- Links one coil terminal of a relay socket to two plug contacts, one for the relay and one for a protection module. Under 0.2 A at 24 V.
- Origin: mid-plane, lower end, rear face (x, y, z in mm).
- Terminal: screw tip at x -3.75, y 4.8, z 16.1, pressing with 1.5 kN against a wire behind. The clamp's cage is 3.58 wide inside and slides on from y 0.
- Module contact: two leaves 3.2 wide, centred at y 15.8, from z 17 up.
- Relay contact: two leaves 4.8 wide, centred at y 25.5, from z 21.5 up; takes 10 N when the relay is plugged in.
- Both pairs are spot welded to opposite faces of the plane x -3.75, with electrodes from each side.
- Lane: x -0.5 to -7, roof at z 16.2 between the contacts. Supports stand behind.
- One per socket, 500,000 a year.

Both contacts want a pad in the same plane, x -3.75, while the terminal wants a flat tongue. I lay the bar flat, with its front face at z 16.1, and turn up two tabs from a run along the outer side. It is stamped from 0.76 mm brass C260 in a progressive die, then tinned.

The tongue is 3.4 mm wide for the cage, and the squeeze between screw and wire goes straight through it. Current hardly matters: the run is 1.5 mm wide, 1.1 mm², or 0.2 A/mm². It lies from x -5.15 to -6.65, which leaves the middle of the lane free for the leaves and the electrodes.

The module tab is 3.2 mm wide and ends at z 19.3. The relay tab is 3.6 mm wide and ends at z 25, enough for the weld although the leaf is wider. Both tabs turn up through the same 0.65 mm inner radius. Supports behind the flat run take the 10 N.

The model, in CadQuery:

```python
"""A2 bar."""

import cadquery as cq

PLAY = 0.1
COLUMN = 3.75
NC_FACE, TIER_STEP = 61, 18.5
NO_FACE = NC_FACE - TIER_STEP
COM_FACE = NO_FACE - TIER_STEP
COIL_Y, COIL_FACE = 4.8, 29
WELL_DEPTH = 4
COIL_BLADE = 25.5
MODULE_Y = 15.8
SCREW_L = 9
HEAD_SEAT = WELL_DEPTH - PLAY
TONGUE_DEPTH = HEAD_SEAT + SCREW_L
RELAY_LEAF_Z = 21.5
MODULE_LEAF_W = 3.2
MODULE_LEAF_Z = 17
BAR_T = 0.76
BAR_R = 0.65
TONGUE_W = 3.4
TONGUE_TIP = 2.4
LANE_X = COLUMN - TONGUE_W / 2
RUN_Z = {"NC": 20.5, "NO": 15.5, "COM": COM_FACE - TONGUE_DEPTH, "coil": COIL_FACE - TONGUE_DEPTH}  # front faces
PAD_LAP, MODULE_LAP = 3.5, 2.3
PAD_TOP = RELAY_LEAF_Z + PAD_LAP
COIL_RUN_X, COIL_LINK_Y, COIL_PAD_W = (5.15, 6.65), (8, 9.8), 3.6
COIL_PADS = [(MODULE_Y, MODULE_LEAF_W, MODULE_LEAF_Z + MODULE_LAP), (COIL_BLADE, COIL_PAD_W, PAD_TOP)]  # y, width, top


def box(x0, x1, y0, y1, z0, z1):
    """A plain block between these faces."""
    return (
        cq.Workplane("XY")
        .box(abs(x1 - x0), abs(y1 - y0), abs(z1 - z0), centered=False)
        .translate((min(x0, x1), min(y0, y1), min(z0, z1)))
    )


def coil_pad(y, width, top):
    """A folded strip across a coil bar, with a pad that stands in the blade's plane."""
    back, front = RUN_Z["coil"] - BAR_T, RUN_Z["coil"]
    x0, x1 = COLUMN - BAR_T / 2, COLUMN + BAR_T / 2
    outer_r = BAR_R + BAR_T
    return (
        cq.Workplane("XZ", origin=(0, y, 0))
        .moveTo(COIL_RUN_X[1], back)
        .lineTo(x0 + outer_r, back)
        .tangentArcPoint((x0, back + outer_r), relative=False)
        .lineTo(x0, top)
        .lineTo(x1, top)
        .lineTo(x1, front + BAR_R)
        .tangentArcPoint((x1 + BAR_R, front), relative=False)
        .lineTo(COIL_RUN_X[1], front)
        .close()
        .extrude(width / 2, both=True)
    )


def make_a1_bar():
    back, front = RUN_Z["coil"] - BAR_T, RUN_Z["coil"]
    bar = box(LANE_X, LANE_X + TONGUE_W, COIL_Y - TONGUE_TIP, COIL_LINK_Y[1], back, front)
    bar = bar.union(box(*COIL_RUN_X, COIL_LINK_Y[0], COIL_BLADE, back, front))
    for y, width, top in COIL_PADS:
        bar = bar.union(coil_pad(y, width, top))
    return bar


result = make_a1_bar().mirror("YZ")
```
